The screw that racks a ship's circuit breaker into its cradle needs an end stop for its nut at the connected position, so that an operator who keeps turning the key strains neither the screw's bearings nor the floor under them; 1,000 are needed a year. Behind the Tr16 × 4 thread the screw has a tail of 10.94 mm, with a 5 mm cross hole 6 mm behind the thread's end, and the rear bearing's face follows 12.1 mm behind that end. Allow 12 N m at the key against the stop, well above what racking takes; on the way out, the thread's shoulder pushes rearward with up to 2.5 kN, which has to reach the bearing's face, and the floor lies 15 mm below the axis.

If the nut ran against the bearing, the key's torque would try to lever that bearing off the floor. A collar fixed to the screw closes the force within it: the nut pushes the collar back, and the screw between them is merely stretched.

At a friction of 0.15, 12 N m gives 12 / (0.007 × 0.25) = 6.9 kN. A 5 mm spring pin through collar and tail takes it in double shear. It presses on two walls of 4.5 mm, with 6,900 / (2 × 4.5 × 5) = 153 MPa, which C45 bears easily.

The collar is turned from bar, bored to 11 mm and cross-drilled. Its diameter of 20 mm stands 2 mm proud of the thread all round as a face for the nut, and stays 5 mm off the floor. Its length of 12 mm fills the gap to the bearing but for 0.1 mm, so on the way out the thrust passes straight through it and spares the pin. It is zinc-plated.

The part in OpenSCAD (millimetres):

```openscad
// Stop collar. Stops the nut at connected, so that the thrust from the key's full torque stays within the screw.

$fn = 96;

SCREW_TAIL = 11;
COLLAR_D = 20;
COLLAR_L = 12;
CROSS_HOLE_D = 5;
LEAD = 0.4;
eps = 0.1;

// A tube about Z, centred on the origin, with a lead-in at both ends.
module spindle(d, length, bore, lead = LEAD) {
    r = d / 2;
    z = length / 2;
    rotate_extrude()
        polygon([
            [bore / 2, -z],
            [r - lead, -z],
            [r, -z + lead],
            [r, z - lead],
            [r - lead, z],
            [bore / 2, z]
        ]);
}

difference() {
    spindle(COLLAR_D, COLLAR_L, bore = SCREW_TAIL);
    rotate([90, 0, 0])
        cylinder(d = CROSS_HOLE_D, h = COLLAR_D + 2 * eps, center = true);
}
```
